This gear sits over an obstacle. In a small servo's train its pin stands on a fixed tower, 7 mm across up to z 1.3 and 4 across up to z 3.5, where the gear rests. Datum: the underside of its driven teeth, z up, mm. The 1.5 steel pin rises from the tower, and a lid boss stops the gear's lift at z 11.4.

On a parallel axis 9.6 away are:
- the driver, 12 teeth, module 0.3, shift +0.4, z -0.5 to 2.0;
- the driven wheel, 38 teeth, module 0.4, shift -0.35, z 7.6 to 11.2;
- between them, another gear's teeth, radius 4.05, z 2.2 to 7.6, to be cleared.

All are 20°. A jam puts 11.5 N on the input teeth and 40 N on the output teeth. Up to 523 rpm, greased, indoors; 200,000 a year.

The tower takes the place of a hub at the driven teeth, so the gear becomes a hat. A 52-tooth brim, 1.7 mm thick, surrounds the tower. A crown rests on the tower's top, and a neck carries the 10-tooth pinion up to the driven wheel.

The inside is 7.7 mm across and clears the tower by about 0.4 mm. The outside stays within 4.95 mm of the axis, 0.6 mm short of the teeth that pass it. That leaves a wall of about 1.1 mm.

Only crown, neck and pinion can hold the bore. It runs 7.7 mm, from z 3.5 to 11.2, which steadies the brim below it. At 1.54 mm it leaves 0.9 mm under the pinion's roots.

Acetal suits the greased pin and moulds the whole shape in one shot, drawn along the axis with 0.6° on the hat. The upper tips are chamfered for the next gear to drop past.

CAD program (FreeCAD, mm):

```python
"""Second gear. Hat-shaped second wheel that covers the tower; its bore runs through crown, neck and pinion"""

import FreeCAD as App
import Part
from FreeCAD import Vector
from math import acos, cos, pi, radians, sin, tan

COVER_H = 6
DRAFT = 0.6
SLOPE = tan(radians(DRAFT))
EDGE_R = 0.6
ROOT_R = 0.3
LEAD_IN = 0.3
HEAD_PROUD = 0.4


class Mesh:
    def __init__(self, module, pinion, wheel, face, shift, addendum, thinning):
        self.module = module
        self.pinion = pinion
        self.wheel = wheel
        self.face = face
        self.shift = shift
        self.addendum = addendum
        self.thinning = thinning


MESH_1 = Mesh(0.25, 9, 62, 1, 0.4, 1, (0, 0.05))
MESH_2 = Mesh(0.3, 12, 52, 1.7, 0.4, 0.95, (0.03, 0.02))
MESH_3 = Mesh(0.4, 10, 38, 3.6, 0.35, 0.9, (0.05, 0))
MESH_4 = Mesh(0.6, 11, 27, 4.9, 0.35, 0.9, (0.06, 0))
PRESSURE_ANGLE, TIP_CLEARANCE = 20, 0.25


def pinion_tip_r(mesh):
    return mesh.module * (mesh.pinion / 2 + mesh.addendum + mesh.shift)


FACE_GAP = 0.5
PIN_D = 1.5
PIN_RUN = 0.04
BORE_D = PIN_D + PIN_RUN
GATE_RECESS = 0.2
GEAR_2_RECESS_D = 12
GEAR_2_H = MESH_2.face + MESH_4.face + MESH_3.face + 2 * FACE_GAP
HAT_D, HAT_ROOM_D, HAT_TOP, NECK_D = 9.8, 7.7, 1.2, 5.2
DECK_H = 16.6
THRUST_H = 0.4
TOWER_H = 22
BASE_Z = HEAD_PROUD
LOWER_Z = BASE_Z + COVER_H
GEAR_1_Z = LOWER_Z + DECK_H + THRUST_H
GEAR_2_Z = GEAR_1_Z + MESH_1.face + FACE_GAP
HAT_ROOM_H = LOWER_Z + TOWER_H - GEAR_2_Z


def turned(points):
    """A half section (radius, height) turned about the upright axis."""
    corners = [Vector(r, 0, z) for r, z in points]
    section = Part.Face(Part.makePolygon(corners + corners[:1]))
    return section.revolve(Vector(0, 0, 0), Vector(0, 0, 1), 360)


def circles_at(shape, z):
    return [e for e in shape.Edges if isinstance(e.Curve, Part.Circle) and abs(e.CenterOfMass.z - z) < 0.001]


def toothed(mesh, teeth, shift, thinning, phase, z):
    """An involute spur gear's outline; one arc, tangent to both flanks, rounds each root."""
    angle, pitch_r, step = radians(PRESSURE_ANGLE), mesh.module * teeth / 2, 2 * pi / teeth
    base_r, tip_r = pitch_r * cos(angle), pitch_r + mesh.module * (mesh.addendum + shift)
    root_r = pitch_r - mesh.module * (mesh.addendum + TIP_CLEARANCE - shift)

    def roll(r):
        return acos(min(base_r / r, 1))

    def half(r):
        return (pi / 2 + 2 * shift * tan(angle) - thinning / mesh.module) / teeth + tan(angle) - angle - tan(roll(r)) + roll(r)

    def root_below(r):
        gap = step / 2 - half(r)
        return r * (cos(gap) - sin(gap) * tan(pi / 4 - (roll(r) + gap) / 2))

    def at(r, turn):
        return Vector(r * cos(turn), r * sin(turn), z)

    def flank(points):
        curve = Part.BSplineCurve()
        curve.interpolate(points)
        return curve.toShape()

    form_r = min((root_r + mesh.module * k / 200 for k in range(200)), key=lambda r: abs(root_below(r) - root_r))
    radii = [form_r + (tip_r - form_r) * (k / 5) ** 1.5 for k in range(6)]
    edges = []
    for k in range(teeth):
        mid = (k + phase) * step
        edges += [
            flank([at(r, mid - half(r)) for r in radii]),
            Part.Arc(at(tip_r, mid - half(tip_r)), at(tip_r, mid), at(tip_r, mid + half(tip_r))).toShape(),
            flank([at(r, mid + half(r)) for r in radii[::-1]]),
            Part.Arc(at(form_r, mid + half(form_r)), at(root_r, mid + step / 2), at(form_r, mid + step - half(form_r))).toShape(),
        ]
    return Part.Face(Part.Wire(edges))


def pinion_section(mesh, z=0):
    return toothed(mesh, mesh.pinion, mesh.shift, mesh.thinning[0], 0, z)


def wheel_section(mesh, z=0):
    return toothed(mesh, mesh.wheel, -mesh.shift, mesh.thinning[1], 0 if mesh.pinion % 2 else 0.5, z)


def tip_chamfer(tip_r, end, inward):
    """What is cut from the tips of teeth or ribs at one end, so that they slide into place."""
    return turned([(tip_r - LEAD_IN, end), (tip_r + LEAD_IN, end), (tip_r + LEAD_IN, end + 2 * LEAD_IN * inward)])


def pin_bore(foot, top):
    """A gear's running bore, with a lead-in at the end that meets the pin."""
    r = BORE_D / 2
    return turned([(0, foot), (r + LEAD_IN, foot), (r, foot + LEAD_IN), (r, top), (0, top)])


crown, neck = HAT_ROOM_H + HAT_TOP, GEAR_2_H - MESH_3.face - FACE_GAP

gear = wheel_section(MESH_2).extrude(Vector(0, 0, MESH_2.face))
gear = gear.fuse(Part.makeCone(HAT_D / 2 + crown * SLOPE, HAT_D / 2, crown)).removeSplitter()
gear = gear.makeFillet(HAT_TOP, circles_at(gear, crown))
gear = gear.fuse(Part.makeCone(NECK_D / 2 + neck * SLOPE, NECK_D / 2, neck)).removeSplitter()
gear = gear.makeFillet(EDGE_R, [min(circles_at(gear, crown), key=lambda e: e.Curve.Radius)])
gear = gear.cut(Part.makeCone(HAT_ROOM_D / 2 + HAT_ROOM_H * SLOPE, HAT_ROOM_D / 2, HAT_ROOM_H))
gear = gear.makeFillet(EDGE_R, [min(circles_at(gear, HAT_ROOM_H), key=lambda e: e.Curve.Radius)])
gear = gear.makeFillet(ROOT_R, [max(circles_at(gear, MESH_2.face), key=lambda e: e.Length)])
gear = gear.cut(Part.makeCylinder(GEAR_2_RECESS_D / 2, GATE_RECESS))
gear = gear.fuse(pinion_section(MESH_3, neck).extrude(Vector(0, 0, GEAR_2_H - neck))).removeSplitter()
gear = gear.cut(tip_chamfer(pinion_tip_r(MESH_3), GEAR_2_H, -1))
gear = gear.cut(pin_bore(HAT_ROOM_H, GEAR_2_H))

result = gear
Part.show(result)
```
